- Design the lid that holds a 2-inch wafer face down in a steel frame and carries the post by which a gloved finger lifts the frame.
- Datum: wafer centre; "out" is away from the jig's axis, 88 mm off.
- Frame recess, 3.5 mm deep: straight root edge 31.5 mm in, 63 wide, corners R5; widens to 69 at 12 mm in, blended R40; tip arc R121 about the jig's axis, corners R2.5.
- Its 2.5 mm floor has M2 tapped through holes 4 mm out, 32 to either side, and 30.5 mm out on the centre line.
- A silicone ring, 50/44 mm and 1 mm thick when free, sticks under the lid and presses the wafer's rim. It has a 16 mm gap, over a notch in the frame that leads under the wafer's edge to the open window, so the room behind the wafer pumps out. The wafer's back lies 0.82 mm below the recess floor.
- Post: 304, 16.5 mm out, 11.5 high, 6.5 shank, 3.8 spigot. Lift under 10 N, knock 50 N at its top.
- Removed at every load. 1e-7 mbar, no trapped air; alkaline wash; up to 100 °C.
- 100 a year.

Seating the lid on the recess floor fixes the gap over the wafer, so tightening the screws cannot crush it. The outline follows the recess with 0.25 mm of play all round, which lets a gloved hand drop it in.

It is laser cut from 2 mm 304 sheet, then drilled and countersunk. 304 stands the alkaline wash, which attacks aluminium, and welds to the post. At this thickness an M2 × 4 screw still has 2 mm of thread in the floor. The three screw holes are 2.4 mm.

A knock on the post puts 50 × 11.5 = 575 N mm into the sheet. If half goes each way through a strip only as wide as the shank, that is 288 / (6.5 × 2² / 6) = 66 MPa, against a yield near 215.

The post's spigot enters a 4 mm hole, countersunk to 6 mm from below. Two weld stitches lie in the countersink, clear of the wafer's back, and the fit stays open between them to pump out. The countersink ends 19.5 mm from the wafer's centre, inside the silicone ring's 22 mm bore radius, so the ring sticks to flat sheet.

The model, in build123d:

```python
"""Backing plate."""

from math import sqrt
from build123d import *

M2_CLEAR = 2.4
RIM = 2
TIP_R = 123
PETAL_HALF = 36.5
SHOULDER_AT = 76
SHOULDER_R = 40
RECESS_AT, RECESS_HALF, RECESS_ROOT_R, RECESS_TIP_R = 56.5, 31.5, 5, 2.5
PLATE_T = 2
PLATE_PLAY = 0.25
SIDE_SCREW_HALF, SIDE_SCREW_AT, TIP_SCREW_AT = 32, 92, 118.5
WAFER_AT = 88
POST_AT = 104.5
SPIGOT_D = 4
SPIGOT_SINK = 6
PLATE_SCREWS = [(-SIDE_SCREW_HALF, SIDE_SCREW_AT - WAFER_AT), (0, TIP_SCREW_AT - WAFER_AT), (SIDE_SCREW_HALF, SIDE_SCREW_AT - WAFER_AT)]


def leaf(side, tip_r, corner_r):
    """A petal's shape about the wafer's centre: one side as (half, at, radius) from the root, and a tip that is round about the jig's axis."""
    half = side[-1][0]
    side = [*side, (half, sqrt(tip_r**2 - half**2), corner_r)]
    right = [(x, at - WAFER_AT) for x, at, _ in side]
    left = [(-x, y) for x, y in reversed(right)]
    with BuildSketch() as sketch:
        with BuildLine():
            Polyline(*left, *right)
            ThreePointArc(right[-1], (0, tip_r - WAFER_AT), left[0])
        make_face()
        for _, at, radius in side:
            if radius:
                fillet([v for v in sketch.vertices() if abs(v.Y + WAFER_AT - at) < 0.01], radius)
    return sketch.sketch


def recess_outline(play=0):
    """The recess inside a frame's rim; less the play, the backing plate."""
    side = [(RECESS_HALF - play, RECESS_AT + play, RECESS_ROOT_R - play), (PETAL_HALF - RIM - play, SHOULDER_AT, SHOULDER_R)]
    return leaf(side, TIP_R - RIM - play, RECESS_TIP_R - play)


with BuildPart() as plate:
    extrude(recess_outline(PLATE_PLAY), PLATE_T)
    with Locations(PLATE_SCREWS):
        Hole(M2_CLEAR / 2)
    with Locations(Location((0, POST_AT - WAFER_AT, 0), (180, 0, 0))):
        CounterSinkHole(SPIGOT_D / 2, SPIGOT_SINK / 2, counter_sink_angle=90)

result = plate.part
```
